We need the moving frame behind a delivery robot's sliding door. It joins the door, two bearing blocks and a toothed rack. Datum: floor and body axis, door shut, y away from the front, mm.

- Blocks: front faces at y −129, centres at (±78, z 577.5), four M5 threads each, 30.5 across by 50 high.
- Door: in front, its flat back at y −131, with 11 mm holes for the heads of the block screws; 4.2 mm screws from behind at (±122, z 549) and (±122, z 611).
- Rack: plastic, 10 wide, z 583 to 880, its inner side at x 148; M3 threads at y −107, z 602, 690, 778 and 866.
- Room: above z 620 a bin fills everything inside x 143.5. Behind y −100 run the rack's teeth.
- End sensors: two inductive ones, 8 mm across, fixed with their noses at y −128, x −30, z 613 and 275. Steel must cover each over the last 5 mm of the stroke only, so there it reaches from z 540 to 618.
- Rack guide: a fixed hook at z 592 to 604, from x 150 outward, backs the rack against the pinion's thrust.

The motor pushes or pulls with 85 N anywhere along the rack. A hand may force the shut door down with 200 N, while the rack holds. The stroke is 270, straight down. 3,000 a year.

One folded sheet can do all three jobs: 2 mm steel, laser cut, bent and zinc plated. The cross plate, 296 mm wide and 78 high, lies between door and blocks, so whatever tips the door passes into the blocks through one thickness of metal. The blocks slide, so up and down only the rack holds. Both ends are bent back 29 mm as flanges: the right one takes the rack, and both keep the plate's ends straight. Against twist they add little. When a hand forces the door, the rack's 200 N acts 31 mm behind the plate and twists it with 3 × 200 × 31 / (69 × 2²) = 67 N/mm² across the door's screw holes. The flat plate bears that, as soft sheet steel yields in shear from about 80.

The right flange rises as a stile, 22 mm wide, to z 876. It stands between x 146 and 148, so the bin keeps 2.5 mm of air, of which low screw heads take 1.7, and the rack is screwed to its outside in four places.

With the door open, the motor's push acts near the top of the stile, 250 mm above the plate. As a free strut the stile alone would buckle at π² × 210,000 × 14.7 / (4 × 250²) = 122 N, above the 85 N of the motor. But the push runs through the rack, 6 mm outside the sheet's middle, and would bow the stile alone by 17 mm, so the rack must share it. Sideways the rack is about as stiff as the sheet: 2,800 × 1,060 = 3.0 million N mm² against 210,000 × 14.7 = 3.1 million. Even if they slid on each other, the two would buckle only at 240 N, but under the motor's push they would bow 4 mm outward, and the rack guide's hook stands 2 mm from the stile. Gripped by the four screws, they bend as one. The rack, 5.8 mm from their common axis, then adds 2,800 × 127 × 5.8² = 12 million N mm², which makes 18 million in all. The bow falls to 85 × 5.8 × 250² / (2 × 18 million) = 0.9 mm, or 1 mm with the push's added leverage, and the stile clears the hook. The screws must stay tight: if they slip in their holes, the stile can rub on the hook.

The part in OpenSCAD (millimetres):

```openscad
// Door carrier. A cross plate for door and bushings; its right flange rises as a stile for the rack.

$fn = 96;
eps = 0.01;

LEFT = [0, -90, 0];
BACK = [-90, 0, 0];
DOOR_EDGE_Y = -133.5;
DOOR_TRAVEL = 270;
LINER_T = 2.5;
CLEAR_3 = 3.4;
CLEAR_4 = 4.5;
CLEAR_5 = 5.5;
PLATE_T = 6;
DECK_Z = 252;
SHELF_Z = 627;
DECK_TOP = DECK_Z + PLATE_T;
SIDES = [-1, 1];
SHEET = 2;  // thickness of the sheet
CARRIER_Y = DOOR_EDGE_Y + LINER_T;
CARRIER_X = 148;
CARRIER_Z = [540, 618];
DOOR_SCREWS = [for (z = [549, 611], s = SIDES) [s * 122, z]];
ROD_X = 78;
BLOCK = [42, 28, 70];
BLOCK_PITCH = [30.5, 50];
CUSHION_L = (SHELF_Z - DECK_TOP - BLOCK[2] - DOOR_TRAVEL) / 2;
BLOCK_Z = SHELF_Z - CUSHION_L - BLOCK[2] / 2;
MODULE = 1;
TEETH = 36;
PITCH_R = MODULE * TEETH / 2;
PINION_Y = -81;
PINION_Z = 598;
RACK_Y = PINION_Y - PITCH_R;
RACK_SCREW_Y = -8;
RACK_SCREW_Z = [4, 92, 180, 268];

function corners(at, pitch) =
    [for (t = SIDES, s = SIDES) [at[0] + s * pitch[0] / 2, at[1] + t * pitch[1] / 2]];

BLOCK_SCREWS = [for (s = SIDES, p = corners([s * ROD_X, BLOCK_Z], BLOCK_PITCH)) p];

flange_y = RACK_Y - 3;
top = PINION_Z + RACK_SCREW_Z[3] + 10;

module block(x0, x1, y0, y1, z0, z1) {
    translate([x0, y0, z0]) cube([x1 - x0, y1 - y0, z1 - z0]);
}

module bore(d, way, depth, points) {
    for (at = points)
        translate(at) rotate(way) translate([0, 0, -eps])
            cylinder(d = d, h = depth + 2 * eps);
}

// The area within the carrier's outline, inset from it, with rounded front corners.
module trough(inset, r, back) {
    x = CARRIER_X - inset;
    hull() {
        for (s = SIDES)
            translate([s * (x - r), CARRIER_Y + inset + r]) circle(r);
        translate([-x, back - 1]) square([2 * x, 1]);
    }
}

// The section of the sheet; bends have an inner radius of one thickness.
module folded() {
    difference() {
        trough(0, 2 * SHEET, flange_y);
        trough(SHEET, SHEET, flange_y + eps);
    }
}

difference() {
    union() {
        translate([0, 0, CARRIER_Z[0]])
            linear_extrude(CARRIER_Z[1] - CARRIER_Z[0]) folded();
        block(CARRIER_X - SHEET, CARRIER_X, CARRIER_Y + 7, flange_y, CARRIER_Z[1] - eps, top);
    }
    bore(CLEAR_4, BACK, SHEET, [for (p = DOOR_SCREWS) [p[0], CARRIER_Y, p[1]]]);
    bore(CLEAR_5, BACK, SHEET, [for (p = BLOCK_SCREWS) [p[0], CARRIER_Y, p[1]]]);
    bore(CLEAR_3, LEFT, SHEET, [for (z = RACK_SCREW_Z) [CARRIER_X, RACK_Y + RACK_SCREW_Y, PINION_Z + z]]);
}
```
